- Left upright of a fixed bridge, 472 mm high; 300 a year.
- Datum: inner face, middle of its depth, lower end; y back, z up, in mm.
- Base on the inner face: M6 at y ±25, dowels at y 0, all at z 25 and 100.
- Beam on the inner face: M6 at y -10.5 and 29, z 384 and 464; dowels at y 4, z 383 and 465.
- Sideways push at the beam: about 1.1 kN when the slide hits its end stop, shared with a second upright.
- A 3 kg instrument box on the outer face: M4 at y ±30, z 209 and 449.
- A cover strip on the front, y -45: M4 17 outward from the datum, z 404 and 444.
- An M4 belt-tension screw enters the beam at y -11, z 424. A spanner must reach it with the box fitted.
- Leads come in from the base at y 9, z 69, and leave to the beam near z 441 and to the box near z 259.

Leads must rise inside, so this is a hollow 6063-T6 extrusion, 28 x 90 mm, sawn and anodised. The inner wall is 6 mm, as all structural bolts clamp it; the outer one is 4 mm, and front and back are 5 mm. Each M6 bolt has an 11 mm access hole in the outer wall.

The base joint takes half of 1.1 kN at about 360 mm: 200 N·m. Over the 75 mm between the two rows of two bolts that is 1.3 kN a bolt.

The instrument box blocks the tension screw's outer side. A slot of 4.5 x 50 mm in the front wall therefore lets a flat spanner in just behind the inner wall, and the cover strip hides it. The leads get a 22 mm hole low down, a 14 x 36 mm slot to the beam and a 22 mm hole to the box. Ports in the profile take M3 screws for end caps. Both wide faces have shallow grooves.

The model, in FreeCAD:

```python
"""Column left."""

import FreeCAD as App
import Part
from FreeCAD import Vector

BASE_W = 458
BASE_Z = 46
COLUMN_W = 28
COLUMN_D = 90
COLUMN_Y = 336
COLUMN_TOP = 518
COLUMN_MID, COLUMN_H = COLUMN_Y + COLUMN_D / 2, COLUMN_TOP - BASE_Z
COLUMN_IN, COLUMN_OUT, COLUMN_END = 6, 4, 5  # walls
COLUMN_PORT, GROOVE_W, GROOVE_Y = (22.5, 38), 4, 15
COLUMN_BOLT_Y, COLUMN_BOLT_ZS = 25, (71, 146)
DUCT_D, DUCT_Y, DUCT_Z = 22, 390, 115  # cable ways
BEAM_Z = 470
BEAM_PORT_V, BEAM_PORT_WS = 40, (-22.5, -62)
BEAM_DOWEL_V = 41
BEAM_DOWEL_W = -37
JACK_SLOT, JACK_ENTRY_D = 50, 9  # the X jack screw takes a spanner from the front, under the X cover
RISER_W, RISER_L, RISER_R, RISER_Y, RISER_Z = 14, 36, 4, 397.5, 487  # slot for the X motor's and the Z unit's leads
X_COVER_SCREWS = (492, 40)
JACK_W = -22
PLATE_T = 10
SPANNER_T = 4.5
STRIP_W0 = PLATE_T + 2
X_FACE_Y = COLUMN_Y + STRIP_W0
BOX_H = 292
BOX_Z = 229
BOX_DUCT_D, BOX_DUCT_Y, BOX_DUCT_Z = 18, 385, 305
PITCH = {3: 0.5, 4: 0.7, 5: 0.8, 6: 1, 8: 1, 10: 1.5, 12: 1, 16: 1}
CLEARANCE = {3: 3.4, 4: 4.5, 5: 5.5, 6: 6.6, 10: 11}
COUNTERBORE = {3: 6.5, 4: 8, 5: 10, 6: 11}
LEAD_IN = 0.4
EASY = 0.02
SIDES = (1, -1)
AXIS_X, AXIS_Y, AXIS_Z = Vector(1, 0, 0), Vector(0, 1, 0), Vector(0, 0, 1)


def own(y, z):
    """The place (y, z) in the coordinates of the column."""
    return y - COLUMN_MID, z - BASE_Z


def on_beam(v, w):
    """A place in the X frame, in the coordinates of the column."""
    return own(X_FACE_Y - w, BEAM_Z + v)


def drilled(places, x, d, depth):
    """Holes along +x from the plane at x."""
    return [Part.makeCylinder(d / 2, depth, Vector(x, y, z), AXIS_X) for y, z in places]


def reamed(places, d, depth):
    """H7 holes with a lead-in, from the inner face at x = 0."""
    r = d / 2
    holes = []
    for y, z in places:
        lead = Part.makeCone(r + LEAD_IN, r, LEAD_IN, Vector(0, y, z), -AXIS_X)
        bore = Part.makeCylinder(r, depth - LEAD_IN, Vector(-LEAD_IN, y, z), -AXIS_X)
        holes.append(lead.fuse(bore))
    return holes


def rounded_box(a, b, c, corner, r, axis):
    """A box with its edges along axis rounded."""
    box = Part.makeBox(a, b, c, corner)
    edges = [e for e in box.Edges
             if (e.Vertexes[1].Point - e.Vertexes[0].Point).cross(axis).Length < 1e-6]
    return box.makeFillet(r, edges)


# column section
body = rounded_box(COLUMN_W, COLUMN_D, COLUMN_H, Vector(-COLUMN_W, -COLUMN_D / 2, 0), 2, AXIS_Z)
body = body.cut(Part.makeBox(COLUMN_W - COLUMN_IN - COLUMN_OUT, COLUMN_D - 2 * COLUMN_END, COLUMN_H,
                             Vector(COLUMN_OUT - COLUMN_W, COLUMN_END - COLUMN_D / 2, 0)))
grooves = [rounded_box(2, GROOVE_W, COLUMN_H, Vector(x - 1, j * GROOVE_Y - GROOVE_W / 2, 0), 0.5, AXIS_Z)
           for x in (0, -COLUMN_W) for j in SIDES]
body = body.cut(grooves)

# extruded bosses at the tap's core size, open over 60 degrees, tapped at both ends
size = 3
core = size - PITCH[size]
bosses, ports = [], []
for j in SIDES:
    x, y = -COLUMN_PORT[0], j * COLUMN_PORT[1]
    base = Vector(x, y, 0)
    opens = -j * 60
    bosses.append(Part.makeCylinder(size * 0.75 + 1, COLUMN_H, base).rotated(base, AXIS_Z, opens))
    for tool in (
        Part.makeCylinder(core / 2, COLUMN_H, base),
        Part.makeBox(size * 0.75 + 1.2, core / 2, COLUMN_H, Vector(x, y - core / 4, 0)),
        Part.makeCylinder(size / 2, 8, base),
        Part.makeCylinder(size / 2, 8, Vector(x, y, COLUMN_H - 8)),
    ):
        ports.append(tool.rotated(base, AXIS_Z, opens))
body = body.multiFuse(bosses).removeSplitter()
for port in ports:
    body = body.cut(port)

# bolts and dowels to the base and the beam
bolts = [own(COLUMN_MID + j * COLUMN_BOLT_Y, z) for j in SIDES for z in COLUMN_BOLT_ZS]
bolts += [on_beam(j * BEAM_PORT_V, w) for j in SIDES for w in BEAM_PORT_WS]
dowels = [own(COLUMN_MID, z) for z in COLUMN_BOLT_ZS]
dowels += [on_beam(j * BEAM_DOWEL_V, BEAM_DOWEL_W) for j in SIDES]
holes = drilled(bolts, -COLUMN_IN, CLEARANCE[6], COLUMN_IN)
holes += drilled(bolts, -COLUMN_W, COUNTERBORE[6], COLUMN_OUT)
holes += reamed(dowels, 6 + EASY, COLUMN_IN)
holes += drilled([own(DUCT_Y, DUCT_Z)], -COLUMN_IN, DUCT_D, COLUMN_IN)

# X cover screws; threads lie at the major diameter
for j in SIDES:
    place = Vector((BASE_W - X_COVER_SCREWS[0]) / 2, -COLUMN_D / 2, BEAM_Z - BASE_Z + j * X_COVER_SCREWS[1] / 2)
    holes.append(Part.makeCylinder(4 / 2, COLUMN_END, place, AXIS_Y))

# jack screw and its spanner slot
jack = [on_beam(0, JACK_W)]
holes += drilled(jack, -COLUMN_IN, CLEARANCE[4], COLUMN_IN)
holes += drilled(jack, -COLUMN_W, JACK_ENTRY_D, COLUMN_OUT)
r = SPANNER_T / 2
x, y, z = -COLUMN_IN - 0.3 - r, -COLUMN_D / 2, BEAM_Z - BASE_Z
low, high = z - JACK_SLOT / 2 + r, z + JACK_SLOT / 2 - r
slot = Part.Wire([
    Part.LineSegment(Vector(x + r, y, low), Vector(x + r, y, high)).toShape(),
    Part.Arc(Vector(x + r, y, high), Vector(x, y, high + r), Vector(x - r, y, high)).toShape(),
    Part.LineSegment(Vector(x - r, y, high), Vector(x - r, y, low)).toShape(),
    Part.Arc(Vector(x - r, y, low), Vector(x, y, low - r), Vector(x + r, y, low)).toShape(),
])
holes.append(Part.Face(slot).extrude(Vector(0, COLUMN_END, 0)))

# riser
y, z = own(RISER_Y, RISER_Z)
holes.append(rounded_box(COLUMN_IN, RISER_W, RISER_L,
                         Vector(-COLUMN_IN, y - RISER_W / 2, z - RISER_L / 2), RISER_R, AXIS_X))

# box screws and duct
box_screws = [own(COLUMN_MID + i * 60 / 2, BOX_Z + BOX_H / 2 + j * 240 / 2) for i in SIDES for j in SIDES]
holes += drilled(box_screws, -COLUMN_W, 4, COLUMN_OUT)
holes += drilled([own(BOX_DUCT_Y, BOX_DUCT_Z)], -COLUMN_W, BOX_DUCT_D + 4, COLUMN_OUT)

for hole in holes:
    body = body.cut(hole)

result = body.removeSplitter()
Part.show(result)
```
